- Job: the moving member of a linear guide in a needle positioner. It travels 5.8 mm each way without play.
- Datum: the centre of the slide, x along its travel.
- It runs on two rows of five 2.5 mm steel balls, spread over 26 mm. The row axes are at y = ±9.525, 3.35 mm above the bed. The fixed races' inner faces are at y = ±10.05, and a 0.5 mm cage runs in each gap.
- The next stage sits on top, 6.35 mm above the bed, held by M2.5 screws at x = ±9, y = 0.
- A 3.5 mm steel ball pushes the end at x = −19.05, on the centre line, with up to 8 N.
- 2 mm pins hang below: a spring's at (16.3, 0) and a stop's at (9.5, 5).
- Balls are preloaded with 16 N each; outside loads add up to 7 N.
- The bed is 38.1 mm long. Room air, light grease.
- 1,500 a year.

Each ball rests on two flanks of a 90° vee, so 16 N of preload puts 16/(2·cos 45°) = 11 N on each contact. On a 2.5 mm ball that is about 2,600 MPa at the centre, which would dent soft steel. The slide is therefore 440C, sawn and milled, hardened to 58 HRC, then ground.

It is 38.1 × 18 × 6 mm. The 6 mm thickness centres the races on the ball rows and leaves 0.35 mm over the bed. The 18 mm width leaves a 1.05 mm gap to the fixed race for the cage. At full travel the end balls are 13 + 2.9 = 15.9 mm from the slide's centre, still inside its 19.05 mm half-length.

A 1 mm wide relief at each vee's root gives the grinding wheel run-out. All four holes go straight through: two tapped M2.5 and two of 2 mm for pressed pins. The pushed end stays plain, since the hardened face itself takes the ball.

The part in OpenSCAD (millimetres):

```openscad
// Slide.

$fn = 96;

M2_5 = 2.5;
PIN_D = 2;
STAGE = 38.1;
HALF = STAGE / 2;
RACE_T = 6;
GIB_W = 9;
SLIDE_W = 18;
CAGE_GAP = HALF - GIB_W - SLIDE_W / 2;
ROW_Y = (SLIDE_W + CAGE_GAP) / 2;
BALL_D = 2.5;
RELIEF_W = 1;
RELIEF = 1.8;  // wheel run-out in the root
SLIDE_SCREW_X = 9;
HOOK_X = 16.3;
STOP_X = 9.5;
STOP_Y = 5;
eps = 0.01;

SIDES = [1, -1];
ALONG_X = [for (s = SIDES) [s * SLIDE_SCREW_X, 0]];

// Like holes, right through the slide
module drill(at, d) {
    for (p = at)
        translate(p)
            cylinder(d = d, h = RACE_T + 2 * eps, center = true);
}

module cut_races(rows) {
    rotate([90, 0, 90])
        linear_extrude(STAGE + 2 * eps, center = true)
            for (row = rows)
                translate(row) {
                    rotate(45) square(BALL_D, center = true);
                    square([2 * RELIEF, RELIEF_W], center = true);
                }
}

difference() {
    cube([STAGE, SLIDE_W, RACE_T], center = true);
    cut_races([[ROW_Y, 0], [-ROW_Y, 0]]);
    drill(ALONG_X, M2_5);
    drill([[HOOK_X, 0], [STOP_X, STOP_Y]], PIN_D);
}
```
